A steering servo hangs on a removable cover in the underside of a drone's left wing, and the thin skin round that window needs a seat to which the cover can be screwed again and again. From the window's centre, on the wing's outer surface: the window is 62.8 mm square in a 0.9 mm skin, the cover is 62 mm square and just under 1.1 mm thick and must lie flush, and its four 2.2 mm self-tapping screws, 6.5 mm long, stand on a 54 mm square. The servo fills the middle, with its arm and lugs from 20 mm inboard to 19 mm outboard and from 21 mm ahead to 21 mm behind. A rib stands 35 mm inboard and a spar tube 41 mm ahead. The servo can push fore and aft with 68 N, along a rod 18 mm outboard and up to 8 mm below the outer surface; the yearly need is 100.

The seat is a square ring bonded inside the skin, 69 mm outside and 47 mm inside. It clears the rib by 0.5 mm and leaves the servo free. About 3 mm of its width laps the skin for adhesive, and 7.5 mm lies under the cover.

The ring starts 1.1 mm inside the wing's outer surface, which is the skin plus 0.2 mm of adhesive. A cover of nearly that thickness therefore comes out flush. Its faces follow the wing's surface, which is flat here within 0.1 mm, so the adhesive would fill the gaps over a flat ring too. It is powder-printed in PA12, which gives the ring and its screw bosses in one piece and needs no mould for 100 a year.

The ring is only 2.4 mm thick, too little thread for a screw that carries the servo. Four 6 mm bosses on the 54 mm square therefore reach about 7 mm in from the outer surface, with 1.8 mm holes for the self-tapping screws. The 68 N would come to 17 N of shear on each if it ran through the middle. As it pulls 18 mm outboard, it also twists the cover with 1.2 N m, and the two outboard screws take about 23 N each. The rod's depth below the skin adds up to 6 N of pull. On 5 mm of thread, 23 N presses the nylon with about 2 MPa, which is little.

The model, in CadQuery:

```python
"""Servo frame port, drawn in its place in the aircraft: x runs outboard from the middle, y aft, z up from the wing's chord plane.
The window's centre on the outer surface lies at (688, -23, -9.3)."""

import math
import cadquery as cq

WALL = 0.9
BOND = 0.2
INSIDE = WALL + BOND
EDGE = 0.8  # half the trailing edge's thickness
LEAN = 0.03  # draft at the leading edge
STATIONS = (0, 0.15, 0.35, 0.55, 0.75, 0.9, 1)
# x, leading edge, trailing edge, then the underside's depths at the inner stations
WING_ROOT = (370, -226, 84, 7, 14.5, 15.5, 12.5, 9)
WING_TIP = (970, -116, 83, 3.5, 7, 8, 6.5, 5)
SERVO_BAY, SERVO_BAY_W = (688, -23), 62
BAY_SCREWS = [(SERVO_BAY[0] + a * 27, SERVO_BAY[1] + b * 27) for a in (-1, 1) for b in (-1, 1)]


def steps(a, b, n):
    return [a + (b - a) * k / n for k in range(n + 1)]


def row(x):
    f = (x - WING_ROOT[0]) / (WING_TIP[0] - WING_ROOT[0])
    return [a + (b - a) * f for a, b in zip(WING_ROOT, WING_TIP)]


def surface(x, s):
    """y and distance from the chord plane at the root s of the chord, on the underside."""
    _, front, rear, *offsets = row(x)
    heights = (0, *offsets, EDGE)
    z = sum(h * math.prod((s - b) / (a - b) for b in STATIONS if b != a) for a, h in zip(STATIONS, heights))
    return front + (rear - front) * s * (s + LEAN) / (1 + LEAN), z


def skin(x, s, depth):
    """The point that lies depth under the outside."""
    y, z = surface(x, s)
    ys, zs = (a - b for a, b in zip(surface(x, s + 1e-4), surface(x, s - 1e-4)))
    yx, zx = (a - b for a, b in zip(surface(x + 0.5, s), surface(x - 0.5, s)))
    run = math.hypot(ys, zs)
    inward = depth * math.hypot(1, (yx * zs - zx * ys) / run) / run
    return x, y + zs * inward, ys * inward - z


def root_at(x, y):
    _, front, rear, *_ = row(x)
    return math.sqrt(LEAN**2 / 4 + (1 + LEAN) * (y - front) / (rear - front)) - LEAN / 2


def bay_skin(depth):
    """All that lies depth or more inside the underside's skin around the bay, to a little past the chord plane."""
    sections = []
    for x in steps(SERVO_BAY[0] - 45 - depth, SERVO_BAY[0] + 45 + depth, 3):
        points = [cq.Vector(*skin(x, s, depth)) for s in steps(0.55 - depth / 500, 0.92 + depth / 500, 8)]
        floor = 10 + depth
        rear = cq.Vector(x, points[-1].y + 2 + depth, floor)
        front = cq.Vector(x, points[0].y - 2 - depth, floor)
        sections.append(cq.Wire.assembleEdges([
            cq.Edge.makeSpline(points, parameters=list(range(len(points)))),
            cq.Edge.makeLine(points[-1], rear),
            cq.Edge.makeLine(rear, front),
            cq.Edge.makeLine(front, points[0]),
        ]))
    return cq.Workplane(obj=cq.Solid.makeLoft(sections))


def bay(grow, radius):
    width = SERVO_BAY_W + 2 * grow
    return (
        cq.Workplane("XY", origin=(*SERVO_BAY, -20))
        .box(width, width, 20, centered=(True, True, False))
        .edges("|Z")
        .fillet(radius)
    )


def bay_seat(x, y):
    return round(-surface(x, root_at(x, y))[1] - 0.4, 1)


def make_servo_frame_port():
    port = bay(3.5, 6).cut(bay(-7.5, 1)).intersect(bay_skin(INSIDE)).cut(bay_skin(3.5))
    for x, y in BAY_SCREWS:
        port = port.union(cq.Workplane("XY", origin=(x, y, bay_seat(x, y) + 2.6)).circle(6 / 2).extrude(5))
    holes = cq.Workplane("XY", origin=(0, 0, -20)).pushPoints(BAY_SCREWS).circle(1.8 / 2).extrude(20)
    return port.cut(holes)


result = make_servo_frame_port()
```
